Twenty a year, two in each robot bust: an eye that looks human, holds a camera and turns 30° to each side. The origin is its centre, y to the rear.

- Eyelids sweep round it at 14.4 mm inner radius.
- A carrier reaches in from behind: a 4.4 mm square arm ending in an upright post, 5.6 mm in diameter and 9.6 mm high, on the centre. A 2 mm pin, 24 mm long, runs upright through the post and is bonded into the eye.
- A flat link, 5 mm wide, comes from behind at 2.9 to 4.1 mm below centre. It drives a 2.5 × 18 mm upright pin, 9 mm to one side.
- The camera is 6.5 mm square and 5.5 mm deep, with its back at y -5. Its 1.2 mm lead leaves to the rear. The picture must stay level.
- A round iris, 11.4 mm across, covers the camera from y -10.5 forward.

The loads are slight.

What visitors see is a smooth white curve, and what they don't see is a nest of pockets. Printed resin gives both without tooling at this volume; the front is built away from the supports.

The ball has a 14 mm radius, 0.4 mm inside the lids. From behind, a slot 10 mm high lets in the post, with 0.2 mm above and below. Its outline flares to the rear, so arm and link stay free as the eye turns. The slot's front wall is at y -3.4, which leaves 1.6 mm of resin behind the camera.

A 6.6 mm square pocket sets the camera's roll against the yaw pin, and a 2.4 mm channel leads its cable into the slot. In front, an 11.6 mm recess seats the iris. The pins' holes are 2.1 and 2.6 mm, 0.1 mm over, for adhesive. Turned upside down, the same part fits the other eye.

CAD program (build123d, mm):

```python
"""Eyeball."""

from functools import cache
from build123d import *

SIDES = (1, -1)
LOOSE = 0.1
LINK_ARM = 9
EYE_SLOT = 10
YAW_PIN = 2
LINK_PIN = 2.5
EYE_HOLLOW = [(-10.5, -3.4), (4, -3.4), (15, 8), (15, 15), (-15, 15), (-15, 1.8), (-12.2, -2)]  # x, y from the ball's centre
IRIS_D = 11.6
CAMERA_W = 6.5
EYE_R = 14


def block(xs, ys, zs):
    """A box between two values of x, of y and of z."""
    return Solid.make_box(*(max(v) - min(v) for v in (xs, ys, zs)), Plane((min(xs), min(ys), min(zs))))


def rod(d, start, end):
    start, end = Vector(start), Vector(end)
    return Solid.make_cylinder(d / 2, (end - start).length, Plane(start, z_dir=end - start))


IRIS_SEAT, CAMERA_SEAT = -10.5, -5  # y from the ball's centre


@cache
def make_eyeball():
    """Open behind for the frame's tongue and the link. A square pocket in front sets the camera's roll by the yaw pin; the camera is levelled on a test chart and bonded there, with its lead."""
    pocket = [s * (CAMERA_W + LOOSE) / 2 for s in SIDES]
    with BuildPart() as ball:
        Sphere(EYE_R, rotation=(0, 0, 90))
        with BuildSketch():
            Polygon(EYE_HOLLOW, align=None)
        extrude(amount=EYE_SLOT / 2, both=True, mode=Mode.SUBTRACT)
        add([rod(IRIS_D, (0, IRIS_SEAT, 0), (0, -15, 0)), block(pocket, (CAMERA_SEAT, -15), pocket), rod(2.4, (0.5, -6, 0), (8, 1.5, 0))], mode=Mode.SUBTRACT)
        Hole((YAW_PIN + LOOSE) / 2)
        with Locations((-LINK_ARM, 0)):
            Hole((LINK_PIN + LOOSE) / 2)
    return ball.part


result = make_eyeball()
```
